A mask aligner raises or lowers each wafer cassette slot by slot on a screw-driven elevator. This part is the elevator's foot, which holds the motor and both guide rods.

- It stands on a machined pad, 126 x 44 mm, with M5 threads at x = ±54 mm. The datum is the pad's centre, on the screw's axis.
- The motor stands upright, 42 mm square and 34 mm long. Its flange face is 38 mm above the pad, with a 22 x 2 mm spigot and M3 threads on a 31 mm square. Its leads leave at the front.
- Two rods, 8.02 mm thick at the bottom, stand at x = ±36 mm and start 20 mm above the pad.
- The platform needs a hard stop 44 mm above the pad.
- An M5 x 0.5 sensor, 25 mm long, looks up at the platform from x = 38, y = -14.5 mm. Its lead leaves downward.
- If the platform jams, the screw pushes or pulls with 180 N.
- Clean room, 22 °C; 240 a year.

The foot has to hold motor, rods and sensor in line and stop the platform. One block does this, so the spacing of screw and rods comes from a single clamping. It is milled from aluminium 6061; 240 a year pay for no mould.

It is an arch, 122 x 42 x 44 mm. The 44 mm gap clears the motor by 1 mm a side and lets its leads out. The motor hangs under a 6 mm web, its screws countersunk because the platform lands on top. A jam loads the web to 90 × 6.5 / (19.9 × 6² / 6) = 4.9 MPa beside the 22.1 mm bore.

The legs are 23 mm thick, for rod bores 8.00 mm wide and 24 mm deep. These grip the rods with 0.02 mm of interference.

A notch in the front of the right leg leaves 10 mm of thread for the sensor, and room below for its nut and lead. It stops 4 mm short of the rod's bore.

The part in CadQuery (millimetres):

```python
"""Mast foot."""

import cadquery as cq

CLEARANCE = {2: 2.4, 2.5: 2.9, 3: 3.4, 4: 4.5, 5: 5.5, 6: 6.6, 8: 9}
NEMA17 = [(-15.5, -15.5), (-15.5, 15.5), (15.5, -15.5), (15.5, 15.5)]
BASE_Z = 665
PAD_H = 11
PAD_Z = BASE_Z + PAD_H
MAST_FOOT_H = 44
MAST_ROD_Z = PAD_Z + 20
MAST_RODS = [(-36, 0), (36, 0)]
MAST_FOOT_HOLES = [(-54, 0), (54, 0)]
MAST_SENSOR = (38, -14.5)


def make_mast_foot():
    h = MAST_FOOT_H
    half = [(22, h - 6), (22, 0), (61, 0), (61, 10), (45, 10), (45, h)]
    outline = half + [(-x, z) for x, z in reversed(half)]
    foot_top = cq.Workplane("XY", origin=(0, 0, 10))
    top = cq.Workplane("XY", origin=(0, 0, h))
    sensor_pocket = (
        cq.Workplane("XY")
        .box(42, 13, h, centered=False)
        .edges("|Y")
        .fillet(4.2)
        .translate((28, -21, -10))
    )

    return (
        cq.Workplane("XZ")
        .polyline(outline)
        .close()
        .extrude(21, both=True)
        .copyWorkplane(foot_top)
        .pushPoints(MAST_FOOT_HOLES)
        .hole(CLEARANCE[5], 10)
        .copyWorkplane(top)
        .pushPoints([(0, 0)])
        .hole(22.1, h)
        # Holes for ISO 10642 heads.
        .copyWorkplane(top)
        .pushPoints(NEMA17)
        .cskHole(CLEARANCE[3], 2 * 1.12 * 3, 90, 6)
        .copyWorkplane(top)
        .pushPoints(MAST_RODS)
        .hole(8, PAD_Z + h - MAST_ROD_Z)
        .cut(sensor_pocket)
        .copyWorkplane(top)
        .pushPoints([MAST_SENSOR])
        .hole(5, 10)
    )


result = make_mast_foot()
```
